A toothed belt 20 mm wide, pulling up to 240 N, must not climb off the upper end of its small pinion. The pinion has 20 teeth of 3 mm pitch, is 18.3 mm across, and sits on a 10 mm shaft; the belt's back stands 1.2 mm above the teeth. Exactly 3 mm over the pinion lies a 6000 ball bearing in a housing of 32 mm outside diameter. Its inner ring, 15.1 mm across at the face, turns with the shaft, and the outer ring does not. A nut clamps pinion and bearing together through whatever stands between them. The year's quantity is 300.

This ring has two jobs in 3 mm of height: guide the belt, and carry the clamp force from the pinion to the bearing's inner ring.

The guide is a rim 24 mm across and 1 mm thick. The belt's back lies at a radius of about 10.4 mm, so the rim stands 1.6 mm above it. Its outer 1.5 mm is bevelled by 0.3 on the belt's side, so that the belt's edge runs in without being cut.

The other 2 mm are a hub of 14 mm diameter. It touches only the inner ring and holds the rim 2 mm away from the outer ring and the housing, which stand still. The bore is 10.2 mm for an easy fit on the shaft.

I turn it from 6061 bar in one chucking; the blade cuts the hub and parts it off. The belt's side force is small, and aluminium is hard enough for it.

The model, in OpenSCAD:

```openscad
// Small flange. Guides the belt at the pinion's upper end, which is z = 0; its hub bears on the bearing's inner ring.

$fn = 96;

eps = 0.01;

SEAT_LEAD = 0.3;
BELT_PITCH = 3;
PITCH_DROP = 0.38;
COUNTER_TEETH = 20;
FLANGE_T = 1;
FLANGE_LIP = 2.5;
FLANGE_BEVEL = 1.5;

function pulley_r(teeth) = teeth * BELT_PITCH / (2 * PI) - PITCH_DROP;

function flange_r(teeth) = round(pulley_r(teeth) + FLANGE_LIP);

BEARING_BORE = 10;
SPACER_D = 14;
SPACER_BORE = BEARING_BORE + 0.2;
COUNTER_HUB_H = 2;

rim = flange_r(COUNTER_TEETH);
hub = SPACER_D / 2;
top = FLANGE_T + COUNTER_HUB_H;

module flange() {
    difference() {
        rotate_extrude()
            polygon([
                [0, 0],
                [rim - FLANGE_BEVEL, 0],
                [rim, SEAT_LEAD],
                [rim, FLANGE_T],
                [hub, FLANGE_T],
                [hub, top],
                [0, top]
            ]);
        translate([0, 0, -eps])
            cylinder(d = SPACER_BORE, h = top + 2 * eps);
    }
}

flange();
```
